For a signal lamp in the sloping side of a robot's plastic cover, this part holds a lens in front and an LED board behind, and hides the cut edge of the opening. The lens is 136 x 18 x 3 mm with round ends; the board is 152 x 18 mm with 2.2 mm holes 72 mm either side of its middle. The opening is 156 mm long through a 2.6 mm wall but cut at a slant: from the lamp's centre line its edges lie 14.3 and 12.2 mm away on the outer face, 12.1 and 14.4 mm on the inner. Spray reaches the outside, and 400 are needed a year.

The slanted cut leaves a straight passage only 12.1 mm to one side and 12.2 to the other, so the body is 22 mm wide and 152 long. The flange has to hide an edge 14.3 mm out. At 29 x 166 mm it would overlap that edge by only 0.2 mm, and the body can shift 1.2 mm in the opening. So it could leave 1 mm of the edge bare, and would have almost no land there to bond against spray. The flange is therefore 33 x 170 mm: that overlaps the edge by 2.2 mm, and still by 1 mm at the worst shift. The bezel must be centred with care when it is bonded.

The lens lies flush in a pocket 3 mm deep with 0.25 mm of play all round, on a ledge 2.25 mm wide that gives room for adhesive. Behind it a 132 x 14 mm opening lets the light through. The body reaches 9 mm behind the flange, which sets the LEDs back from the lens. Its solid ends take the board's two tapping screws in 1.7 mm holes.

At 400 a year I sinter it from PA12, which needs no mould and holds small screws well. The flange is 1.5 mm thick with a chamfered rim.

CAD program (build123d, mm):

```python
"""Light bezel."""

from build123d import *

SIDES = (1, -1)
LIGHT_BEZEL = (170, 33)  # hides the slanted opening's edge, 14.3 out, even when the body lies off centre
LIGHT_LENS = (136, 18)
LIGHT_BODY = (152, 22)
LIGHT_FLANGE, LIGHT_DEPTH, LENS_T, LIGHT_SCREWS = 1.5, 9, 3, [(s * 72, 0) for s in SIDES]


def outline(points):
    """A closed outline through points (u, v); a third number rounds that corner."""
    with BuildSketch(mode=Mode.PRIVATE) as sketch:
        corners = [p[:2] for p in points]
        turn = sum(a[0] * b[1] - b[0] * a[1] for a, b in zip(corners, corners[1:] + corners[:1]))
        Polygon(*(corners if turn > 0 else corners[::-1]), align=None)
        for u, v, radius in (p for p in points if len(p) == 3 and p[2] > 0):
            fillet(sketch.vertices().sort_by_distance((u, v, 0))[0], radius)
    return sketch.sketch


def across(axis, at):
    """The sketch plane square to an axis; its coordinates are the other two, in the order x, y, z."""
    return {"x": Plane.YZ.offset(at), "y": Plane.XZ.offset(-at), "z": Plane.XY.offset(at)}[axis]


def pad(sketch, axis, start, end, mode=Mode.ADD):
    """Extrudes a sketch, or an outline's points, along an axis from start to end."""
    sketch = outline(sketch) if isinstance(sketch, list) else sketch
    way = {"x": (1, 0, 0), "y": (0, 1, 0), "z": (0, 0, 1)}[axis]
    return extrude(across(axis, min(start, end)) * sketch, amount=abs(end - start), dir=way, mode=mode)


def pocket(sketch, axis, start, end):
    return pad(sketch, axis, start, end, Mode.SUBTRACT)


def circles(d, spots=((0, 0),)):
    with BuildSketch(mode=Mode.PRIVATE) as sketch:
        with Locations(*spots):
            Circle(d / 2)
    return sketch.sketch


def slots(length, width, spots=((0, 0),), angle=0):
    with BuildSketch(mode=Mode.PRIVATE) as sketch:
        with Locations(*spots):
            SlotOverall(length, width, rotation=angle)
    return sketch.sketch


def holes(d, spots, axis, start, end):
    """Holes along an axis; those for tapping screws are drawn at their pilot diameter."""
    return pocket(circles(d, spots), axis, start, end)


with BuildPart() as bezel:
    pad(slots(*LIGHT_BEZEL), "z", 0, LIGHT_FLANGE)
    chamfer(bezel.edges().group_by(Axis.Z)[-1], 0.7)
    pad(slots(*LIGHT_BODY), "z", -LIGHT_DEPTH, 0)
    pocket(slots(LIGHT_LENS[0] + 0.5, LIGHT_LENS[1] + 0.5), "z", LIGHT_FLANGE - LENS_T, LIGHT_FLANGE)
    pocket(slots(LIGHT_LENS[0] - 4, LIGHT_LENS[1] - 4), "z", -LIGHT_DEPTH, 0)
    holes(1.7, LIGHT_SCREWS, "z", -LIGHT_DEPTH, -2)

result = bezel.part
```
